A robot's column needs three shelves between its four 20 mm square posts, and one design should serve all three, 150 a year. The posts' inner faces are 85 mm to each side of the middle and their centres 70 mm ahead and behind; M5 screws come through them from outside, 22 mm below the shelf's top, and at the highest shelf each also takes 75 N from a carrying handle. The shelves carry, in turn, a circuit board (M3 on 130 × 90 mm), a 0.65 kg computer (VESA 75, M4, screwed from below), and a second such board with a USB hub in front of it (M3, 120 mm apart, 80 mm ahead). Leads climb from 104 mm behind the middle, and others must pass through the shelf and be tied to it.

One hole pattern for all three positions means one drawing and one bending set-up. The shelf is laser-cut from 2 mm 5052 aluminium, which bends cold to a 4 mm inner radius.

Two flanges reach down to 32 mm below the top and lie flat against the posts, 170 mm apart outside. Each has two 6.4 mm holes for self-clinching M5 nuts, because a spanner would hardly reach there between boards. A nut's shank enters only 0.9 mm of the sheet, and the handle's 75 N presses on its hole with only 75 / (6.4 × 0.9) = 13 MPa.

The top has 4.2 mm holes for clinched M3 standoffs and nuts, and 4.5 mm holes for the computer. A 50 mm hole in the middle and two windows, 96 × 36 and 130 × 36 mm, let leads through. The bars left along the front and rear edges, 12 and 10 mm wide, take the cable ties. On the third shelf only the rear one does, as the USB hub, 110 × 30 mm, lies flat over the front one. At 200 mm long it ends 4 mm short of the leads behind.

CAD program (build123d, mm):

```python
"""Shelf. Its top is at z = 0; the flanges lie against the posts."""

from build123d import *

CLEAR = {3: 3.4, 4: 4.5, 5: 5.5, 6: 6.6, 8: 9.0}
CLINCH_HOLE = {3: 4.2, 4: 5.4, 5: 6.4}  # for self-clinching nuts and standoffs
SIDES = (-1, 1)  # left, right
POST = 20
POST_X, POST_Y = 95, 70
SHEET = 2
HANDLE_Z = 628
SHELF_Z = (410, 530, 650)  # power board, computer, neck board
SHELF_W, SHELF_L, SHELF_FLANGE, BEND_R = 2 * POST_X - POST, 200, 32, 4
SHELF_SCREW = SHELF_Z[2] - HANDLE_Z  # screws pass through the posts; those of the top shelf hold the handles' brackets too
SHELF_WINDOWS, SHELF_WINDOW_R = [(0, -70, 96, 36), (0, 72, 130, 36)], 8  # the bars along their edges take the cable ties
BOARD_HOLES = (130, 90)
VESA = 75
HUB_BOX_Y = -80
HUB_BOX_HOLES = 120


def grid(width, depth, x=0, y=0):
    return [(x + i * width / 2, y + j * depth / 2) for i in SIDES for j in SIDES]


def sideways(s, x, y, z):
    """On an axis across the robot, x from the middle on side s: y up, z outward."""
    return Plane((s * x, y, z), x_dir=(0, s, 0), z_dir=(s, 0, 0)).location


def through(d, spots):
    with Locations(*spots):
        Hole(d / 2)


def windows(rows, radius, mode=Mode.SUBTRACT):
    for x, y, width, depth in rows:
        with Locations((x, y)):
            RectangleRounded(width, depth, radius, mode=mode)


def bent_section(plane, corners, thickness, radius):
    """Sheet of one thickness, bent at the corners of its middle line."""
    with BuildSketch(plane) as section:
        with BuildLine() as middle:
            FilletPolyline(*corners, radius=radius + thickness / 2)
        trace(middle.line, line_width=thickness)
    return section.sketch


HUB_BOX_SCREWS = [(s * HUB_BOX_HOLES / 2, HUB_BOX_Y) for s in SIDES]
SHELF_HOLES = [(grid(*BOARD_HOLES) + HUB_BOX_SCREWS, CLINCH_HOLE[3]), (grid(VESA, VESA), CLEAR[4])]
SHELF_WINDOW = 50

x, middle = (SHELF_W - SHEET) / 2, -SHEET / 2
with BuildPart() as shelf:
    extrude(bent_section(Plane.XZ, [(-x, -SHELF_FLANGE), (-x, middle), (x, middle), (x, -SHELF_FLANGE)], SHEET, BEND_R), amount=SHELF_L / 2, both=True)
    for spots, d in SHELF_HOLES:
        through(d, spots)
    through(SHELF_WINDOW, [(0, 0)])
    with BuildSketch():
        windows(SHELF_WINDOWS, SHELF_WINDOW_R, Mode.ADD)
    extrude(amount=-SHEET, mode=Mode.SUBTRACT)
    through(CLINCH_HOLE[5], [sideways(1, 0, t * POST_Y, -SHELF_SCREW) for t in SIDES])

result = shelf.part
```
